Glass held by a lifting head can be swung sideways and locked every 45 degrees, from 90 degrees one way to 90 the other. This plate is the fixed half of that lock. It sits on the front face of a 45 mm square steel block, under a flange whose underside is 23 mm above the swing axis. A pivot sleeve of 25.95 mm diameter enters it on the axis, is screwed down hard on the block's face behind it, and must be held free of tilt. The swinging arm, 40 mm wide, passes 0.3 mm in front and carries a spring plunger with a 10 mm pin at 62 mm radius, reaching 9.7 mm into the plate. A disc turns with the arm 103 mm below the axis. The lock holds 600 N m. An M8 x 1 proximity sensor must see the arm only in the middle position. 150 a year.

The plunger sees 600 / 0.062 = 9.7 kN. Its pin has a 1 mm bevel at the tip, so about 8.7 mm of it bears: 9,700 / (10 x 8.7) = 111 MPa, well within S355. A 12 mm plate takes the pin's full reach and gives the pivot sleeve a 12 mm long seat in a fitted 26 mm bore.

Five 10.3 mm holes at 62 mm radius set the 45-degree steps. The 80 mm outer radius leaves nearly 13 mm of steel outside them and clears the disc below. The top is cut straight, 23 mm above the axis, to meet the flange.

The sensor's thread lies 15 mm beside the middle hole. The arm reaches 20 mm to each side, so it covers the sensor there and clears it at the next step.

The outline is laser cut; holes are drilled, reamed and tapped after welding, so heat cannot shift them. Only the 26 mm hole is bored out instead, flat down to the block's face: a drill's point would cut away the sleeve's seat there. It is zinc plated with fits and threads masked.

The part in CadQuery (millimetres):

```python
"""Swing quadrant."""

import math
import cadquery as cq

PLATE = 8
DISC_Z = -110
QUADRANT_T = 12
QUADRANT_R = 80
LOCK_R = 62
SWING_Z = -149
SWING_SLEEVE = 26
SWING_SENSOR = (8, 30)
SWING_SENSOR_AT = (15, -LOCK_R)


def polar(r, degrees):
    return r * math.cos(math.radians(degrees)), r * math.sin(math.radians(degrees))


SWING_DROP = DISC_Z - 2 * PLATE - SWING_Z  # from the flange disc down to the swing axis

half_chord = math.sqrt(QUADRANT_R**2 - SWING_DROP**2)

quadrant = (
    cq.Workplane("XY")
    .moveTo(-half_chord, SWING_DROP)
    .threePointArc((0, -QUADRANT_R), (half_chord, SWING_DROP))
    .close()
    .extrude(QUADRANT_T)
    .faces(">Z")
    .workplane(origin=(0, 0, 0))
    .tag("top")
    .hole(SWING_SLEEVE)
    .workplaneFromTagged("top")
    .pushPoints([SWING_SENSOR_AT])
    .hole(SWING_SENSOR[0])  # tapped M8 x 1
    .workplaneFromTagged("top")
    .pushPoints([polar(LOCK_R, -45 * k) for k in range(5)])
    .hole(10.3)
)

result = quadrant
```
